Each of these pieces holds 24 capped microtubes and passes them heat from a flat plate at up to 100 °C. Every incubator has four, so 6,000 are needed a year. A piece has a space of 65 × 81 mm, and its top must lie 33 mm above the plate. Measured from the middle of that space, the plate has M2.5 threads at (0, ±37.1), 6.8 mm deep. A tube has a 10.8 mm body, a cone of 10° a side, a 2.9 mm tip radius, a 13 mm collar whose underside is 38.3 mm above the tip, and a height of 41 mm. Gloved fingers must be able to grip it. The piece is lifted straight out with an M4 stud, wiped with 70% ethanol and autoclaved at 121 °C.

Heat has to reach the tube's wall and cone, so the wells copy the tube in solid 6061 aluminium. They are 11 mm across, 0.1 mm clear all round, with the same 10° cone. At 31 mm deep they leave a 2 mm floor and let the collar stand 7.3 mm proud.

Four by six wells on 16.5 × 13.5 mm fit the space and keep the 13 mm collars apart. The end walls are then down to 1.15 mm, and to 0.65 mm at the wells' chamfered mouths. The outside is 64.8 × 80.8 mm, so neighbouring blocks don't bind.

Two 2.9 mm holes with 5 × 2.6 mm counterbores sink M2.5 socket heads below the surface. A central M4 thread, 8 mm deep, takes the lifting stud.

It is milled from bar: wells, holes and sides from above, then the underside faced flat for contact. Anodising protects it in cleaning and autoclaving.

The model, in CadQuery:

```python
"""Block. Its top lies on z = 0."""

from math import cos, radians, sin, tan
import cadquery as cq

BLOCK_W, BLOCK_L, BLOCK_GAP = 65, 81, 0.2
BLOCK_H, WELL_DEPTH = 33, 31
WELL_D, WELL_TIP_R, WELL_CONE, LEAD_IN = 11, 3, 10, 0.5
WELL_PITCH, WELL_COUNT = (16.5, 13.5), (4, 6)
BLOCK_SCREW_Y, HEAD_D, HEAD_DEPTH, BLOCK_HOLE, LIFT_DEPTH = 37.1, 5, 2.6, 2.9, 8


def cone_tipped(radius, tip_r, tip_z, top):
    """A microtube's shape: straight from its `top` outline down to a cone with a round tip."""
    angle, centre = radians(WELL_CONE), tip_z + tip_r
    knee = (tip_r * cos(angle), centre - tip_r * sin(angle))
    middle = radians((90 + WELL_CONE) / 2)
    return (
        cq.Workplane("XZ")
        .moveTo(0, tip_z)
        .threePointArc((tip_r * cos(middle), centre - tip_r * sin(middle)), knee)
        .lineTo(radius, knee[1] + (radius - knee[0]) / tan(angle))
        .polyline([*top, (0, top[-1][1])], includeCurrent=True)
        .close()
        .revolve(360, (0, 0, 0), (0, 1, 0))
    )


well = cone_tipped(WELL_D / 2, WELL_TIP_R, -WELL_DEPTH, [(WELL_D / 2, -LEAD_IN), (WELL_D / 2 + LEAD_IN, 0)])
block = (
    cq.Workplane("XY")
    .rect(BLOCK_W - BLOCK_GAP, BLOCK_L - BLOCK_GAP)
    .extrude(-BLOCK_H)
    .rarray(*WELL_PITCH, *WELL_COUNT)
    .eachpoint(lambda loc: well.val().moved(loc), combine="cut")
    .pushPoints([(0, -BLOCK_SCREW_Y), (0, BLOCK_SCREW_Y)])
    .cboreHole(BLOCK_HOLE, HEAD_D, HEAD_DEPTH)
    .pushPoints([(0, 0)])
    .cskHole(4, 4.8, 90, LIFT_DEPTH)  # M4, for the lifter
    .pushPoints([(0, 0)])
    .hole(3.3, LIFT_DEPTH + 2)
)

result = block
```
